A load backrest stands above the forks of a 1500 kg stacker, and each side needs a foot to join it to the fork carriage. Heights are from the forks' top face; depths are behind the face that the load touches. The carriage has two crossbars, 30 mm thick, at depth 40 to 70, the lower at height 112 to 212 and the upper at 419 to 519. Each bar's end has an M12 thread at depth 55, at heights 167 and 464. The backrest is a hoop of 30 × 10 mm flat bar whose legs come down to height 529 in the plane just outside the bar ends, their front edges at depth 0. With the mast 4° back, a load leans on the hoop with 1.0 kN; assume all of it at the top, height 985. Make 300 a year.

The hoop's legs stand at the front and the threads are 55 mm back, so the foot has to bridge that depth. A flat plate 70 mm deep and 397 mm high reaches from the load face to the back of the crossbars.

I cut it by laser from 10 mm S355. This is the hoop's own thickness, so the two meet edge to edge at height 529 and weld flush. Ground flush on square edges, that seam would join only some 6 of the 10 mm, and the stress where the hoop's leg joins would rise to about 250 MPa. So the front 30 mm of the top edge, where the leg stands, has a 4 mm bevel at 45° on both faces, ground after cutting. The 2 mm left between the bevels is melted through from both sides, and the seam joins the full thickness.

Each foot takes half the 1.0 kN. About the upper screw that is 0.50 kN × 521 mm = 261 N m, or some 48 MPa beside the hole. The hoop's leg is the weaker piece, at about 152 MPa where it joins.

Two 13.5 mm holes, 297 mm apart, use both crossbars, so the screws resist the leaning as a pair. The lower front and upper rear corners are rounded to 15 mm, and the outline's edges are broken.

The part in CadQuery (millimetres):

```python
"""Backrest foot, drawn flat: x is the depth less 175, y the height above the forks' top face, z the thickness."""

import cadquery as cq

CLEAR = {3: 3.4, 4: 4.5, 5: 5.5, 6: 6.6, 8: 9, 10: 11, 12: 13.5, 16: 17.5, 20: 22}
EDGE_BREAK = 0.3  # filed or sanded on the cut edges that a hand meets; small pieces are tumbled instead
FORK_FACE = -175
FORK_T = 40
BAR_X = FORK_FACE + FORK_T
BAR_T = 30
BAR_BACK = BAR_X + BAR_T
BAR_LOW = 152 - FORK_T  # ISO 2328 class 2B: 152 drop, 407 over the lips, lips 16 x 13 with flanks of 20 degrees
BAR_HIGH = BAR_LOW + 407
HOOP_W, HOOP_T = 30, 10
FOOT_BEVEL = 4  # on both faces under the hoop's leg; the seam fills it and is ground flush
BACKREST_SCREWS = (BAR_LOW + 55, BAR_HIGH - 55)

top = BAR_HIGH + 10

# Chamfers the outline and the sharp corners of the plate; round holes stay as cut.
foot = (
    cq.Workplane("XY", origin=(FORK_FACE, BAR_LOW + 20, 0))
    .box(BAR_BACK - FORK_FACE, top - (BAR_LOW + 20), HOOP_T, centered=False)
    .edges("(<X and <Y) or (>X and >Y)")
    .fillet(15)
    .edges("(not |Z) or (<X and >Y) or (>X and <Y)")
    .chamfer(EDGE_BREAK)
    .faces(">Z")
    .workplane(origin=(0, 0, 0))
    .pushPoints([(BAR_X + BAR_T / 2, y) for y in BACKREST_SCREWS])
    .hole(CLEAR[12])
)

# bevels for the hoop's seam
bevels = (
    cq.Workplane("YZ", origin=(FORK_FACE, 0, 0))
    .polyline([(top - FOOT_BEVEL, 0), (top, 0), (top, FOOT_BEVEL)])
    .close()
    .polyline([(top, HOOP_T - FOOT_BEVEL), (top, HOOP_T), (top - FOOT_BEVEL, HOOP_T)])
    .close()
    .extrude(HOOP_W)
)

result = foot.cut(bevels)
```
